The quadcopter's input capacitor would tear off its solder joints in a crash if it hung on its leads. Give it a seat on the lower plate, behind the camera.

Datum: midway between two screw holes in that plate, on its top face. The holes are 10 mm either side of the centreline; 2.2 mm tapping screws, 8 mm long, come up through the 2 mm plate. From the datum forward the plate has a hexagonal window, 20 mm long and 17.3 mm wide, which the seat must bridge. The capacitor is a can 10 mm in diameter and 20 mm long, 2.8 g. It lies along the craft, from 19.5 mm ahead of the datum to 0.5 mm behind it. Its two leads, 5 mm apart, leave the rear end level with its axis.

The camera's cable crosses overhead, so stay below 15 mm. The can goes in once the seat is screwed down, and must be replaceable without taking the seat off. We need 2,000 a year.

The can must go in from above and stay there, which suits a snap fit in moulded TPU: soft enough to open by hand and to strip from the mould.

The can's axis lies 7.5 mm above the plate, with 2.5 mm of TPU below the can to cushion it. The side walls rise past the axis and close to about 9.4 mm over the 10 mm can, so it clicks in. Over most of the length they stop about 2 mm above the axis; only the rear end keeps its full height of 13.5 mm, below the cable.

Low end walls stop the can from sliding. They end 2 mm below its axis, so the leads pass over the rear one without a bend.

Two ears take the screws. Six millimetres of each screw enters the ear, and the pilot hole is 1.7 mm wide and 6.6 mm deep, so the point doesn't bottom.

CAD program (CadQuery, mm):

```python
"""Capacitor cradle. The can snaps in from above and lies between two low end walls.
The brief's datum is at (-50.5, 0, 9.5); the craft's nose points to -x, and z is up."""

from math import radians, sin, tan
import cadquery as cq

PLATE_T = 2
LOWER_Z = 7.5
ARM_Z = LOWER_Z + PLATE_T
DRAFT = 1
TAPPING_PILOT = 1.7
PILOT_DEPTH = 6.6
CRADLE_SCREW = (-50.5, 10)
CAP_X, CAP_Z, CAP_D, CAP_L = -70, ARM_Z + 7.5, 10, 20


def outline(points, z):
    """A polygon with round corners, from a sharp first point; the third number in a point is that corner's radius."""
    path = cq.Workplane("XY", origin=(0, 0, z)).moveTo(*points[0][:2])
    for before, here, after in zip(points, points[1:], points[2:] + points[:1]):
        p, r = cq.Vector(*here[:2]), here[2]
        a = (cq.Vector(*before[:2]) - p).normalized()
        b = (cq.Vector(*after[:2]) - p).normalized()
        angle = a.getAngle(b) / 2
        first = p + a * (r / tan(angle))
        mid = p + (a + b).normalized() * (r / sin(angle) - r)
        last = p + b * (r / tan(angle))
        path = path.lineTo(first.x, first.y).threePointArc((mid.x, mid.y), (last.x, last.y))
    return path.close()


half, start, end = CAP_D / 2 + 2, CAP_X - 1.8, CAP_X + CAP_L + 1.8
middle = CAP_X + CAP_L / 2

cradle = (
    cq.Workplane("XY", origin=(middle, 0, ARM_Z))
    .rect(end - start - 2, 2 * half - 2)
    .offset2D(1)
    .extrude(13.5, taper=DRAFT)
)

window = (
    cq.Workplane("XZ")
    .polyline([(start - 1, CAP_Z + 1.5), (end - 10, CAP_Z + 2), (end - 5, CAP_Z + 7), (start - 1, CAP_Z + 7)])
    .close()
    .extrude(10, both=True)
)
cradle = cradle.cut(window)

x, y = CRADLE_SCREW
ear_points = [(x - 6.5, y * 0.6, 0), (x + 1, y * 0.6, 0.5), (x + 3.2, y * 0.85, 1), (x + 3.2, y * 1.32, 3), (x - 3, y * 1.32, 3)]
ear = outline(ear_points, ARM_Z).extrude(PILOT_DEPTH + 1, taper=DRAFT)
cradle = cradle.union(ear).union(ear.mirror("XZ"))

can = (
    cq.Workplane("ZY", origin=(CAP_X + CAP_L + 0.2, 0, CAP_Z))
    .circle(CAP_D / 2)
    .extrude(CAP_L + 0.4)
)
cradle = cradle.cut(can)

mouth_l, mouth_w = end - start + 4, CAP_D - 0.2
narrowing = 2 * 10 * tan(radians(2))
mouth = (
    cq.Workplane("XY", origin=(middle, 0, CAP_Z + 8))
    .rect(mouth_l, mouth_w)
    .workplane(offset=-10)
    .rect(mouth_l - narrowing, mouth_w - narrowing)
    .loft()
)
cradle = cradle.cut(mouth)

pilots = (
    cq.Workplane("XY", origin=(0, 0, ARM_Z))
    .pushPoints([(x, -y), (x, y)])
    .circle(TAPPING_PILOT / 2)
    .extrude(PILOT_DEPTH)
)
result = cradle.cut(pilots)
```
